A free-standing robot sculpture rests on one of these under each end of its frame, and must not tip when pushed with 100 N at 1.5 m; everything but the two feet weighs 16.2 kg. Measure from the middle of the foot rail, x outward and y to the rear: the rail is 19 mm wide and 928 mm long, and is held by M6 screws at y = ±380. Two 38.1 mm square posts stand at x = -30.5, y = ±445. M6 eye bolts for bracing wires, each set to about 100 N, enter from above at (134.5, 445) and (69.5, 615). The left and right ends of the frame mirror each other. Rubber pads 30 mm across go underneath. The foot may reach 750 mm each way along y, one person must be able to carry it, at 15 kg or less, and it lives on a gallery floor. Two are needed a year.

This piece is ballast first. The push tips the frame about its outermost pads, so both length and weight help. I make the plate 1,280 mm long, which lets the pads sit 615 mm out, and cut it from 9.53 mm steel. It weighs 10.7 kg. Its own centre lies 94 mm to the rear, because of the wing for the wires, and that brings the whole weight 53 mm back. A push from the front then tips the frame at (16.2 + 21.4) x 9.81 x 0.562 / 1.5 = 138 N. Aluminium would give about 90 N.

The plate is only 95 mm wide along most of the rail. A wing at the rear reaches out to the two wire eyes and leaves 25 mm of steel beyond their centres. The plate's inner edge passes the posts by 5.5 mm. Laser cutting gives this outline without tooling, with 15 mm corner radii. The four M6 holes are tapped right through, so the same plate turned over serves the other end. Two slots of 100 x 32 mm are handholds. Paint keeps the steel from rusting.

The part in CadQuery (millimetres):

```python
"""Foot plate."""

import cadquery as cq

SIDES = (-1, 1)
POST = 38.1
TUBE = 19.05
SHEET = 1.9
POST_X = 965
POST_Y = 445
FOOT_HALF, FOOT_IN, FOOT_OUT, FOOT_T, FOOT_BOLT_Y, FOOT_EDGE, FOOT_R = 640, 55, 40, 9.53, 380, 25, 15
WING_Y = 300
GRIP_Y = 130
GRIP_SIZE = (100, 32)
OUT_X = POST_X + POST / 2
HEAD_RAIL_X = OUT_X + TUBE / 2
FOOT_RAIL_X = HEAD_RAIL_X + SHEET
BRACE_FOOT = (1065, FOOT_HALF - FOOT_EDGE)
GUY_FOOT = (1130, POST_Y)
FOOT_TAPS = [*((0, s * FOOT_BOLT_Y) for s in SIDES), *((x - FOOT_RAIL_X, y) for x, y in (GUY_FOOT, BRACE_FOOT))]


def foot_outline():
    """A foot, with x counted outward from its rail: a wing for the two wires, and two slots to carry it by."""
    (guy_x, guy_y), (brace_x, _) = FOOT_TAPS[2:]
    points = [(-FOOT_IN, -FOOT_HALF), (FOOT_OUT, -FOOT_HALF), (FOOT_OUT, WING_Y),
              *((guy_x + FOOT_EDGE, guy_y + s * FOOT_EDGE) for s in SIDES),
              (brace_x + FOOT_EDGE, FOOT_HALF), (-FOOT_IN, FOOT_HALF)]
    length, width = GRIP_SIZE
    return (
        cq.Sketch()
        .polygon([*points, points[0]])
        .vertices()
        .fillet(FOOT_R)
        .reset()
        .push([(0, s * GRIP_Y) for s in SIDES])
        .slot(length - width, width, angle=90, mode="s")
        .reset()
    )


foot = (
    cq.Workplane("XY")
    .placeSketch(foot_outline())
    .extrude(FOOT_T)
    .faces(">Z")
    .workplane(origin=(0, 0, FOOT_T))
    .pushPoints(FOOT_TAPS)
    .hole(6)
)

result = foot
```
